A robot arm stands on a short pedestal, and this part joins the pedestal's two steel plates, whose facing surfaces are 120 mm apart. Both plates have an 80 mm centre hole; the lower one is held by M10 screws on a 156 mm circle, so anything within 65 mm of the axis leaves room for their heads and a key. It carries up to 260 N m of tipping or twisting and should tilt by less than 0.2 mrad, indoors with occasional splashes; 3,000 are needed a year.

Tilt matters more than strength here, so I want the metal far from the axis. A round tube resists tipping equally in every direction and also takes the twist. I choose 110 mm outside with a 4 mm wall. It tilts by 260,000 N mm x 120 mm / (210,000 x 1.87 million) = 0.08 mrad, and the stress is only about 8 MPa. The outside stays 23 mm from the M10 screws' centres, and the 102 mm bore lets both plates reach inward past the wall, so each end stands on solid plate all round. S235 welds readily to steel plates, and 4 mm is enough wall for a sound fillet. The part is simply sawn square from stock tube to 120 mm, with no holes or machining, and is powder coated together with the plates after welding.

The model, in build123d:

```python
"""Pedestal column."""

from build123d import *

PEDESTAL, PEDESTAL_PLATE, COLUMN_R = 140, 10, 55
COLUMN_WALL = 4


def chamfered(points):
    """A line of (r, z) points; a third number breaks that corner by so much."""
    line = []
    for k, point in enumerate(points):
        corner = Vector(*point[:2])
        if len(point) == 2:
            line.append(point)
            continue
        for other in (points[k - 1], points[(k + 1) % len(points)]):
            cut = corner + (Vector(*other[:2]) - corner).normalized() * point[2]
            line.append((cut.X, cut.Y))
    return line


def half_section(outside, inside=None):
    """The section of a round piece between two lines that both rise along z."""
    inside = inside or [(0, outside[0][1]), (0, outside[-1][1])]
    with BuildSketch(Plane.XZ) as section:
        Polygon(*chamfered([*outside, *inside[::-1]]), align=None)
    return section.sketch


inner = COLUMN_R - COLUMN_WALL
outer = COLUMN_R
height = PEDESTAL - 2 * PEDESTAL_PLATE

with BuildPart() as ring:
    revolve(half_section([(outer, 0), (outer, height)], [(inner, 0), (inner, height)]), Axis.Z)

result = ring.part
```
